In a drone's body one piece carries the electronics below and is the floor of a wet air duct above. Datum: centre line x = 0, y aft.

- Shell bosses for 2.2 mm screws: x ±26, y -82; ±30, -46; ±30, 14; ±28, 100.
- Duct frame, bonded on top: 46 mm wide, y -89.2 to 114.5. Cooling fins: y -40 to 80. Air leaves downward through 34 x 7 mm at y 108.
- Fan: M2 at (17, -83) and (-17, -49); its lead passes at (6, -64).
- Below, on M2 screws that reach 2 mm in and must not touch the fins: computer (±16.5, -12 ±24), motor controller (±15.25, 56 ±15.25), battery plug (±20, 83), radio (14, 80) and (-14, 98).
- Heat: 25 W in all, 3 W of it from the radio, y 77 to 101.
- 1,000 a year.

It has to conduct heat, hold threads and keep water out, all in one flat piece. A laser-cut sheet of 5052 aluminium does that, and the bare alloy resists the wet on its top.

Thickness is 2.5 mm. The M2 screws get five turns of thread in their 2 mm and end 0.5 mm below the fins. It also spreads heat: most of the radio lies behind the fins, and 3 W over 15 mm through 46 x 2.5 mm of aluminium costs only about 3 K.

The outline is the duct's, 46 x 203.7 mm, with four pairs of rounded ears, 7 mm wide, that reach the shell's bosses. The duct frame thus stands inside the screws, and the eight 2.5 mm holes stay in the dry.

The outlet has R1 corners. The fan's lead gets a 2.5 mm hole. Fourteen M2 holes are drilled and tapped in one jig after cutting, so that boards and fan line up with each other.

These fifteen holes all open into the wet duct, and unsealed they would let its water down onto the electronics. So neutral silicone pots the fan's lead in its hole from below, and thread locker all round seals each M2 screw.

CAD program (OpenSCAD, mm):

```openscad
// Core plate. The air duct's floor. The boards hang under it in the dry, and give it their heat.
// Its first ears, at y -82, hold down the nose of the drone's shell.

$fn = 96;
eps = 0.01;

CLEAR = 2.5;
TAP = 2;

// Each point and its twin across the centre plane.
function pairs(points) = [for (p = points, side = [1, -1]) [side * p[0], p[1]]];

PLUG_Y = 83;
MODULE_Y = -12;
MODULE_SCREWS = pairs([[16.5, 24], [16.5, -24]]);
PLATE_T = 2.5;
PLATE_EARS = [[26, -82], [30, -46], [30, 14], [28, 100]];  // one side
EAR_W = 7;
DUCT_HALF = 23;
DUCT_Y = [-89.2, 114.5];
DUCT_R = 1;
GASKET_R = 1;
OUTLET = [0, 108];
OUTLET_SIZE = [34, 7];
FAN_Y = -66;
FAN_SCREWS = [[17, -17], [-17, 17]];
RADIO_Y = 89;
RADIO_SCREWS = [[14, -9], [-14, 9]];
ESC_Y = 56;
ESC_SCREWS = pairs([[15.25, 15.25], [15.25, -15.25]]);
PLUG_SCREWS = pairs([[20, 0]]);

FAN_LEAD = [6, FAN_Y + 2];  // potted from below with neutral silicone

module rounded_rectangle(size, r) {
    offset(r = r)
        square([size[0] - 2 * r, size[1] - 2 * r], center = true);
}

module outline() {
    translate([0, (DUCT_Y[0] + DUCT_Y[1]) / 2])
        rounded_rectangle([2 * DUCT_HALF, DUCT_Y[1] - DUCT_Y[0]], DUCT_R);
    for (ear = PLATE_EARS)
        hull()
            for (p = pairs([ear]))
                translate(p) circle(d = EAR_W);
}

module tapped_holes(middle, screws) {
    for (p = screws)
        translate([p[0], p[1] + middle, -eps])
            cylinder(d = TAP, h = PLATE_T + 2 * eps);
}

difference() {
    linear_extrude(PLATE_T)
        difference() {
            outline();
            for (p = concat(pairs(PLATE_EARS), [FAN_LEAD]))
                translate(p) circle(d = CLEAR);
            translate(OUTLET) rounded_rectangle(OUTLET_SIZE, GASKET_R);
        }

    // These open into the wet duct: thread locker all round seals each screw
    tapped_holes(FAN_Y, FAN_SCREWS);
    tapped_holes(MODULE_Y, MODULE_SCREWS);
    tapped_holes(ESC_Y, ESC_SCREWS);
    tapped_holes(PLUG_Y, PLUG_SCREWS);
    tapped_holes(RADIO_Y, RADIO_SCREWS);
}
```
